- Holds the inner ring of a crossed roller bearing on the output flange of a robot joint.
- Datum: the ring's free face, 90 mm bore, 99 mm across its shoulder.
- The flange is steel. Its end face lies 0.15 mm below the datum, from 62 to 90 mm diameter, and may be tapped. A 61.85 mm stub rises through the middle.
- A gear cup, 82 mm across, starts 11.4 mm above the datum and flexes; don't touch it. A fixed casing surrounds the space at 106 mm diameter.
- The joint tilts the bearing with up to 460 N m. The ring must not lift, with a factor of about two.
- Runs in gear grease.
- 800 a year.

For a ring pressed at radius r, lifting starts at M = F × r / 2. With r = 46 mm, 40 kN gives 920 N m, twice the load.

Twelve M4 screws on an 82 mm circle share that at 3.3 kN each, about 380 MPa in the thread, which suits class 12.9. They sit as close to the ring as the flange's end face allows, because the disc is bent between screws and ring. For the same reason it is 9 mm thick and made of 42CrMo4.

The disc is turned, 62 mm inside and 99 mm outside, so it covers the ring's shoulder and stays clear of the casing. As the flange lies 0.15 mm lower, all the force goes into the ring.

Seats 4.3 mm deep sink the heads by 0.3 mm, which leaves 2.4 mm to the flexing cup, and 4.7 mm of steel under each head.

The model, in CadQuery:

```python
"""Shoulder clamp disc. The ring's free face, the brief's datum, lies at z = 29, and the gear cup above it."""

import cadquery as cq

EDGE = 0.3
CLEAR = {2: 2.4, 2.5: 2.9, 3: 3.4, 4: 4.5, 5: 5.5, 6: 6.6, 8: 9}
HEAD = {2: 3.8, 2.5: 4.5, 3: 5.5, 4: 7, 5: 8.5, 6: 10, 8: 13}  # ISO 4762
CLAMP_SCREWS = 12  # in the clamp discs of shoulder and elbow

cross_roller = (90, 115, 13)  # bore, outside, width
thickness = 9
thread, screw_circle = 4, 82
boss_d = 61
z_disc = 29

disc_bore = boss_d + 1


def race_shoulders(d, outside):
    """Where a bearing's inner ring ends and its outer ring begins."""
    return round(d + 0.36 * (outside - d), 1), round(outside - 0.36 * (outside - d), 1)


# It presses the inner ring with 40 kN at the shoulder (screws at 2.5 N m).
# The ring would lift at 920 N m of tilt.
rim = race_shoulders(*cross_roller[:2])[0]

disc = (
    cq.Workplane("XY", origin=(0, 0, z_disc))
    .circle(rim / 2)
    .circle(disc_bore / 2)
    .extrude(thickness)
    .edges("%CIRCLE")
    .chamfer(EDGE)
)

# screw holes and screw seats, between the angles that leave 0 free for a dowel
disc = (
    disc.copyWorkplane(cq.Workplane("XY", origin=(0, 0, z_disc + thickness)))
    .polarArray(screw_circle / 2, 180 / CLAMP_SCREWS, 360, CLAMP_SCREWS)
    .cboreHole(CLEAR[thread], HEAD[thread] + 0.5, thread + EDGE)
)

result = disc
```
